- Carries the motor, gears and driven-end bearing of a robot vacuum's brush roller. One per robot, 100,000 a year.
- Datum: motor axis, motor's mounting face (z 0, gears at positive z); x along the gears (mm).
- Motor: 27.7 can, 10 boss, two M2.5 screws at y ±8.
- Idler: on a 2 x 12 pin at x 22.8, from z 1; tip radius 18.6; lower end at z 2.6.
- Roller gear: x 38.4, tip radius 11; runs in a ball bearing 8 x 16 x 5 at z −3 to 2.
- Roller housing: end wall at z 0 with a 20 hole round the bearing; screws at (19, ±15.5). The roller itself starts at z −4.5.
- Cover: closes the case at z 12.4; cups 6.9 wide, 2 deep, with 2.2 screws at (−11.5, 0) and (42, ±14.5).
- Peak torque 0.25 N m, 24 N between the last gears. Fine dust outside.

Gear centres must hold under 24 N while the motor warms the case. Glass-filled nylon keeps its size and stiffness better there than an unfilled plastic.

- The case is a closed tub with 1.8 mm side walls that follow the gears, leaving about 0.8 mm beyond the idler's teeth. Little dust gets in, and grease stays.
- The 2 mm floor is also the motor's mount. It thickens to 2.5 mm under the two screws, so they do not run too deep into the can.
- The bearing presses in from the gear side against a shoulder. Its boss passes through the housing and ends at z −4.2, just short of the roller.
- A short boss holds the idler's pin and spaces the gear off the floor.
- Three sockets in the rim take the cover's cups, which line up the pin's other end.
- All openings lie along one direction, so the mould needs no slides.

CAD program (build123d, mm):

```python
"""Roller case."""

from collections import namedtuple
from math import acos, atan2, cos, degrees, dist, radians, sin
from build123d import *

CUT = Mode.SUBTRACT


def polar(radius, angle, centre=(0, 0)):
    return centre[0] + radius * cos(radians(angle)), centre[1] + radius * sin(radians(angle))


WALL = 2
DRAFT = 1
DEEP_DRAFT = 0.6
COVE = WALL / 2  # radius of an inside corner
SEAT = 0.09  # interference of a bearing or bush; shoulders keep each one in
ScrewSize = namedtuple("ScrewSize", "d pilot clear boss head head_h")
BIG = ScrewSize(2.9, 2.3, 3.3, 6.2, 5.5, 2.4)  # ISO 7049 ST2.9
SMALL = ScrewSize(2.2, 1.75, 2.5, 4.8, 4.2, 1.8)  # ISO 7049 ST2.2
Motor = namedtuple("Motor", "d length shaft shaft_l boss screw pitch")
MOTOR_385 = Motor(27.7, 37.8, 2.3, 12, 10, 2.5, 16)
COARSE = 0.8
ROLLER_TEETH = (12, 45, 13, 26)
PIN_D = 2
CASE_WALL = 1.8
Race = namedtuple("Race", "bore outer width split")
BEARING_688 = Race(8, 16, 5, 10.6)
ROLLER_CASE_DEPTH = 12.4
ROLLER_IDLER = COARSE * sum(ROLLER_TEETH[:2]) / 2
ROLLER_CENTRES = ROLLER_IDLER + COARSE * sum(ROLLER_TEETH[2:]) / 2
ROLLER_CASE_SCREWS = [(19, 15.5), (19, -15.5)]
ROLLER_COVER_SCREWS = [(-11.5, 0), (42, 14.5), (42, -14.5)]


def discs(points, d):
    with BuildSketch(mode=Mode.PRIVATE) as sketch:
        with Locations(*points):
            Circle(d / 2)
    return sketch.sketch


def disc(r, centre=(0, 0)):
    return discs([centre], 2 * r)


def lozenge(a, b, ra, rb):
    """Two circles and the tangents between them."""
    way, lean = degrees(atan2(b[1] - a[1], b[0] - a[0])), degrees(acos((ra - rb) / dist(a, b)))
    with BuildSketch(mode=Mode.PRIVATE) as sketch:
        with BuildLine():
            ThreePointArc(polar(ra, way + lean, a), polar(ra, way + 180, a), polar(ra, way - lean, a))
            Line(polar(ra, way - lean, a), polar(rb, way - lean, b))
            ThreePointArc(polar(rb, way - lean, b), polar(rb, way, b), polar(rb, way + lean, b))
            Line(polar(rb, way + lean, b), polar(ra, way + lean, a))
        make_face()
    return sketch.sketch


def grown(outline, by):
    """The outline moved outward, its corners kept."""
    return Sketch([Face(face.outer_wire().offset_2d(by, kind=Kind.INTERSECTION)) for face in outline.faces()])


def prism(outline, z0, z1, draft=DRAFT, on=Plane.XY):
    solids = []
    for face in outline.faces():
        solid = Solid.extrude(face.translate((0, 0, z0)), (0, 0, z1 - z0))
        if draft:
            walls = [f for f in solid.faces() if abs(f.normal_at().Z) < 0.5]
            solid = solid.draft(walls, Plane((0, 0, z0), z_dir=(0, 0, z1 - z0)), draft)
        solids.append(solid.moved(on.location))
    return solids


def slab(outline, z0, z1, draft=DRAFT, mode=Mode.ADD, on=Plane.XY):
    add(prism(outline, z0, z1, draft if abs(z1 - z0) > 2.6 or draft > DRAFT else 0, on), mode=mode)


def hollow(outline, mouth, floor, r=COVE, draft=DRAFT, on=Plane.XY):
    """A pocket whose walls are rounded into its floor."""
    for room in prism(outline, mouth, floor, draft):
        add(room.fillet(r, room.faces().sort_by(Axis.Z, reverse=floor > mouth)[0].edges()).moved(on.location), mode=CUT)


def holes(points, d, z0, z1):
    slab(discs(points, d), z0, z1, 0, CUT)


def pilots(points, mouth, bottom, size=BIG):
    slab(discs(points, size.pilot), mouth, bottom, DEEP_DRAFT, CUT)


def motor_wall(motor):
    """The wall under a motor's screws, which enter the can by one diameter."""
    return motor.screw


def gear_case(outline, depth, motor, lugs, pins):
    """The tub that carries a motor. lugs take the cover's screws; pins: place and shoulder height of each gear pin."""
    slab(outline + discs(lugs, 7), depth, 0, DEEP_DRAFT)
    hollow(grown(outline, -CASE_WALL), depth, WALL, CASE_WALL / 2, DEEP_DRAFT)
    slab(discs(lugs, 5.4), depth, WALL, -DEEP_DRAFT)
    holes(lugs, 7.3, depth - WALL, depth)
    pilots(lugs, depth - WALL, depth - WALL - 6.5, SMALL)
    for x, shoulder in pins:
        slab(disc(2.15, (x, 0)), WALL, shoulder - 0.2, DEEP_DRAFT)
        holes([(x, 0)], PIN_D + 0.05, 1, shoulder)
    screws = [(0, way * motor.pitch / 2) for way in (1, -1)]
    slab(discs(screws, 2 * motor.screw + 0.2), WALL / 2, motor_wall(motor))
    holes([(0, 0)], motor.boss + 0.1, 0, WALL)
    holes(screws, motor.screw + 0.3, 0, motor_wall(motor))


def bearing_seat(centre, face, way):
    """A boss that takes a 688 bearing from face, with a shoulder for its outer ring."""
    race = BEARING_688
    slab(disc(race.outer / 2 + 1.9, centre), face, face + way * (race.width + 1.2))
    holes([centre], race.outer - SEAT, face, face + way * race.width)
    holes([centre], race.outer - 2.4, face, face + way * (race.width + 1.2))
    slab(disc(race.outer / 2 + 0.4, centre), face, face + way * 0.5, 45, CUT)


def roller_case_outline():
    idler = (ROLLER_IDLER, 0)
    return lozenge((0, 0), idler, 13.5, 21.2) + lozenge(idler, (ROLLER_CENTRES, 0), 21.2, 13.8)


ROLLER_GEAR = (11.8, 8, 2.6)  # from the motor's face: wheel, shoulder, end of the pinion

with BuildPart() as case:
    gear_case(roller_case_outline(), ROLLER_CASE_DEPTH, MOTOR_385, ROLLER_COVER_SCREWS, [(ROLLER_IDLER, ROLLER_GEAR[2])])
    bearing_seat((ROLLER_CENTRES, 0), WALL, -1)
    holes(ROLLER_CASE_SCREWS, SMALL.clear, 0, WALL)

result = case.part
```
